Please close the open end of a 25 mm air cylinder, 6,000 a year. The datum is the plane where the cover's outer face rests on an internal circlip, 23 mm inside diameter; heights run into the cylinder.

The cylinder narrows in a 20° cone (angle to the axis) from 26.2 mm at 0.1 mm to 25 mm at 1.75 mm. It stays at 25 mm up to 3.5 mm, then widens to 26 mm round an air inlet. Sealing must happen on that short 25 mm length, with a 22 x 1.5 O-ring. The piston stops on the cover at 4.4 mm.

Air at 0.7 MPa pushes the cover outward with 344 N, and the piston can land on it with 236 N. The cover goes in through a 26 mm recess outside the circlip. The circlip goes in last, so the cover needs a little inward play.

The load only presses the cover onto its circlip, so it needs no screws: a plain disc turned from 6061-T6 bar and anodised.

The rim is 25.8 mm across, 0.2 mm less than the recess it goes in through, and wide enough to rest on the circlip. From there a 20° cone runs down to a 24.92 mm spigot. The cone stops in the cylinder's own cone after 0.15 mm of inward play, which lets the circlip snap in and keeps the cover from dropping into the bore.

The O-ring groove starts at 1.75 mm, where the straight bore starts. Its floor is 22.6 mm across, so the gap is 1.2 mm and the 1.5 mm cord is squeezed by 20%. Air pressure pushes the ring outward, away from the widened inlet. The inner face is flat at 4.4 mm for the piston, with a 0.3 mm chamfer.

The model, in build123d:

```python
"""Rear cover. Origin on the outer face, which bears on the circlip."""

from math import radians, tan
from build123d import *

EDGE = 0.3  # chamfer of edges, spigots and seats
SEAL_LEAD_ANGLE = 20  # cones that the cylinder's seals pass, ISO 3601-2
RUN = 0.04  # play of slip fits, off the shaft
BORE_D = 25
REGISTER_D = 26  # recess that the cover goes in through
COVER_FLANGE_D, COVER_SPIGOT_D = REGISTER_D - 0.2, BORE_D - 2 * RUN  # a cone between them stops in the bore's lead-in
COVER_FLANGE_T, COVER_H = 0.5, 4.4  # 0.15 of end play lets the circlip in
COVER_GROOVE_D, COVER_GROOVE_W, COVER_GROOVE_Z = 22.6, 1.9, 1.75


def lead_length(step, angle=SEAL_LEAD_ANGLE):
    """Length of a seal's lead-in cone of that radial step."""
    return step / tan(radians(angle))


def half_section(*corners):
    """The half section (radius, z) of something round."""
    with BuildSketch(Plane.XZ) as section:
        Polygon(*corners, align=None)
    return section.sketch


def ring_section(inner_d, outer_d, z, width):
    """The half section of a square groove or flat ring that starts at z."""
    return half_section((inner_d / 2, z), (outer_d / 2, z), (outer_d / 2, z + width), (inner_d / 2, z + width))


flange, spigot = COVER_FLANGE_D / 2, COVER_SPIGOT_D / 2
with BuildPart() as cover:
    revolve(half_section((0, 0), (flange, 0), (flange, COVER_FLANGE_T), (spigot, COVER_FLANGE_T + lead_length(flange - spigot)),
                         (spigot, COVER_H), (0, COVER_H)), Axis.Z)
    revolve(ring_section(COVER_GROOVE_D, BORE_D, COVER_GROOVE_Z, COVER_GROOVE_W), Axis.Z, mode=Mode.SUBTRACT)
    chamfer(cover.edges().group_by(Axis.Z)[-1], EDGE)

result = cover.part
```
